This piece holds the polyurethane buffer that ends the travel of a carriage hanging under our gantry beam.

Datum: the centre of a steel pad on the beam's rear face. The pad's outer face is upright, 100 mm along the beam and 110 mm high, and your piece is welded to it. The buffer is 100 mm in diameter with an M12 x 15 stud. Its axis runs along the beam, 165 mm below the datum and 55 mm out from the pad's face. Its foot lies level with the pad's edge on the carriage's side.

In a crash the buffer pushes with 50 kN along its axis. Indoors; 120 a year.

The buffer sits well below the pad, so the piece is a short cantilever pointing down. From the pad's lower edge to the buffer's axis is 110 mm, and 50 kN there makes 5.5 kN m.

Flat bar of 110 x 80 mm, with the 80 mm along the push, has a section modulus of 110 × 80² / 6 = 117,000 mm³. The stress is 47 MPa, easy for S235. The weld to the pad, which is also twisted by the 55 mm offset, is the place to watch.

The 110 mm width supports the whole foot of the buffer with 5 mm to spare, and so does the bar's end, 55 mm below the axis. At 265 mm long the bar overlaps the pad by 100 mm. Sawing gives the shape; the only other work is a blind M12 thread, 18 mm deep for the 15 mm stud.

The model, in OpenSCAD:

```openscad
// Stop arm. x points toward the carriage, from the buffer's foot; y = 0 is the middle of the bar's width, 55 out from the pad's face; z is the height over the floor, with the pad's centre at x = -50, z = 2490.

$fn = 96;

PITCH = 1.75;  // metric coarse, M12
BUFFER_STUD = 15;
STOP_ARM = [80, 110, [2270, 2535]];  // size along the push, width, heights of both ends
HUNG_BUFFER_Z = 2325;  // height of the buffer's axis
eps = 0.01;

thickness = STOP_ARM[0];
width = STOP_ARM[1];
zs = STOP_ARM[2];

// runs down from z = 0
module hole(d, depth) {
    translate([0, 0, -depth])
        cylinder(d = d, h = depth + eps);
}

module blind_thread(d, pitch, depth) {
    hole(d, depth);
    hole(d - pitch, depth + 2 * pitch);
}

difference() {
    translate([-thickness, -width / 2, zs[0]])
        cube([thickness, width, zs[1] - zs[0]]);

    translate([0, 0, HUNG_BUFFER_Z])
        rotate([0, 90, 0])
            blind_thread(12, PITCH, BUFFER_STUD + 3);
}
```
